This is the roof of a quadcopter's body and the seat of its battery. Datum: midpoint of the four motors, y toward the tail, mm.

- It is held by M3 button screws, heads 1.65 mm high, into posts at (±12.7, −105), (±18.5, −48.5), (±18.5, 3.5) and (±12, 47).
- A 0.9 kg pack, up to 142 by 43 mm, is centred on the datum and presses down with up to 51 N. Straps 20 mm wide run round the part.
- Propellers 177.8 mm across turn at this height about (±111.5, ±96.5) and must not touch it.
- A 19 mm wide camera pivoting at y −98 swings up through the nose.
- Two upright 2.5 mm plates below, at x ±10.9, each have a tab 4 mm long and 0.8 mm high at y −81 to be located.
- Yearly need: 600.

The pack rests on the screw heads, so most of its 51 N goes straight into the posts, and 2 mm phenolic laminate is enough for the plate. It is routed and then turned over, because the tab pockets are underneath and the straps need both edges eased.

The middle narrows to a 28 mm waist and the tail to 22.6 mm, where the straps run. Slanted windows lighten it and leave a spine. At the nose a cut-out of 11.8 mm radius lets the camera rise, and the post ears stand 19.2 mm apart for its 19 mm.

Ears for spare M3 holes come within 3.0 mm of the front discs. That is the tightest place, and the first to trim if the blades need more room. The pockets are 1 mm deep for the 0.8 mm tabs and 2.6 mm wide, 0.1 mm more than the upright plates.

The part in CadQuery (millimetres):

```python
"""Top plate."""

import math
import cadquery as cq

top_t = 2
cheek_t = 2.5
plate_chamfer = 0.3
lead_in = 0.3  # where a screw enters a hole
corner_r = 1.2  # inside corners, for a 2 mm cutter
m3_hole = 3.2
ear_r = 3.5
stack_y = -22.5  # centre of the board stack
nose_x, nose_y = 12.7, -105  # a 19 mm camera swings between the posts
tail_x, tail_y = 12, 47
mid_post_x, mid_post_reach = 18.5, 26  # spread so that a speed controller of 46 x 46 lies between the posts
nose_post = (nose_x, nose_y)
front_post = (mid_post_x, stack_y - mid_post_reach)
rear_post = (mid_post_x, stack_y + mid_post_reach)
tail_post = (tail_x, tail_y)
nose_ear_r, mount_ear_r = 3.1, 3.3  # a 19 mm camera tilts up between the nose ears
top_waist, top_tail_waist = 14, 11.3
nose_cut_y, nose_cut_r, tail_cut_r = -92, 11.8, 8.4
front_mount, rear_mount, centre_mount = (16.5, -91), (19, -70), (0, -74)  # spare M3 holes
nubs, nub_r, nub_blend = ((-30, 1), (-19, 0.6), (-9, 0.4)), 1.5, 2  # along the waist: y, and how far each stands out
nub_turns = [turn for y, proud in nubs for turn in (
    (top_waist + nub_blend, y - 3, -nub_blend), (top_waist + proud - nub_r, y, nub_r), (top_waist + nub_blend, y + 3, -nub_blend))]
top_rim = [
    (0, nose_cut_y, -nose_cut_r), (*nose_post, nose_ear_r), (*front_mount, mount_ear_r), (19, -79, -4), (*rear_mount, ear_r),
    (top_waist + 3, -62.5, -3), (top_waist + 2.5, front_post[1] - 6, -2.5), (*front_post, ear_r), (top_waist + 4, front_post[1] + 8.5, -4),
    *nub_turns, (top_waist + 2.5, rear_post[1] - 7, -2.5), (*rear_post, ear_r),
    (top_tail_waist + 7, 14.5, -7), (top_tail_waist + 4, 34.5, -4), (tail_x, 42, ear_r), (*tail_post, ear_r), (0, tail_y, -tail_cut_r)]
vent_first, vent_pitch, vent_inner, vent_h, vent_angle = 25, 14, 2.7, 6.2, 40
vent_widths = (5.2, 5.2, 6, 7, 7, 7)
small_vents = [[(6, -58.5), (10.2, -55.5), (10.2, -51), (6, -54)], [(6, -66.5), (10.2, -64.5), (10.2, -58), (6, -61)]]
lead_window, lead_window_y = (6.4, 5.4), -64
egg_window = [(7, -74, 2.3), (8.3, -75.7, 2)]
bay_w = 19.3  # standard bay for 19 mm micro cameras, and for 14 mm nano cameras in a cradle
tab_length = 4
tab_slot_length = tab_length + 1.8  # the round ends stop the tab's corners
top_tab_y = -81
top_tab_play = 0.1
top_pocket_depth = 1
cheek_x = (bay_w + cheek_t) / 2


def both(*points):
    """Points of the right half, each with its twin on the left."""
    return [(side * x, y) for x, y in points for side in (-1, 1)]


def mirrored(turns):
    """The turns of a whole outline, from those of its right half."""
    return turns + [(-x, y, r) for x, y, r in reversed(turns) if x]


def outline(turns):
    """A closed wire of arcs (x, y, radius) and their tangents, anticlockwise; hollow arcs have a negative radius."""
    runs = []
    for (x0, y0, r0), (x1, y1, r1) in zip(turns, turns[1:] + turns[:1]):
        heading = math.atan2(y1 - y0, x1 - x0) - math.asin((r1 - r0) / math.hypot(x1 - x0, y1 - y0))
        out_x, out_y = math.sin(heading), -math.cos(heading)
        runs.append(((x0 + out_x * r0, y0 + out_y * r0), (x1 + out_x * r1, y1 + out_y * r1)))
    path = cq.Workplane("XY").moveTo(*runs[0][0])
    for (_, end), (following, _) in zip(runs, runs[1:] + runs[:1]):
        path = path.lineTo(*end).tangentArcPoint(following, relative=False)
    return path.close()


def window(corners, radius=corner_r):
    """A cutter for a polygon with rounded corners."""
    return cq.Workplane("XY").polyline(corners).close().extrude(top_t).edges("|Z").fillet(radius)


# the battery straps run round both its edges
plate = outline(mirrored(top_rim)).extrude(top_t).faces("|Z").edges().chamfer(plate_chamfer)

windows = [window(corners) for corners in small_vents]
for row, width in enumerate(vent_widths):
    y, rise = vent_first - row * vent_pitch - vent_h / 2, width * math.tan(math.radians(vent_angle))
    windows.append(window([
        (vent_inner, y), (vent_inner + width, y + rise), (vent_inner + width, y + rise + vent_h), (vent_inner, y + vent_h)]))
windows.append(outline(egg_window).extrude(top_t))
for cutter in windows:
    plate = plate.cut(cutter).cut(cutter.mirror("YZ"))

plate = plate.cut(
    cq.Workplane("XY").center(0, lead_window_y).rect(*lead_window).extrude(top_t).edges("|Z").fillet(corner_r))

plate = (
    plate.faces(">Z").workplane(origin=(0, 0, top_t))
    .pushPoints([centre_mount, *both(nose_post, front_post, rear_post, tail_post, front_mount, rear_mount)])
    .cskHole(m3_hole, m3_hole + 2 * lead_in, 90)
)

# pockets for the camera plates' tabs
pockets = (
    cq.Workplane("XY")
    .pushPoints(both((cheek_x, top_tab_y)))
    .slot2D(tab_slot_length, cheek_t + top_tab_play, 90)
    .extrude(top_pocket_depth)
)

result = plate.cut(pockets)
```
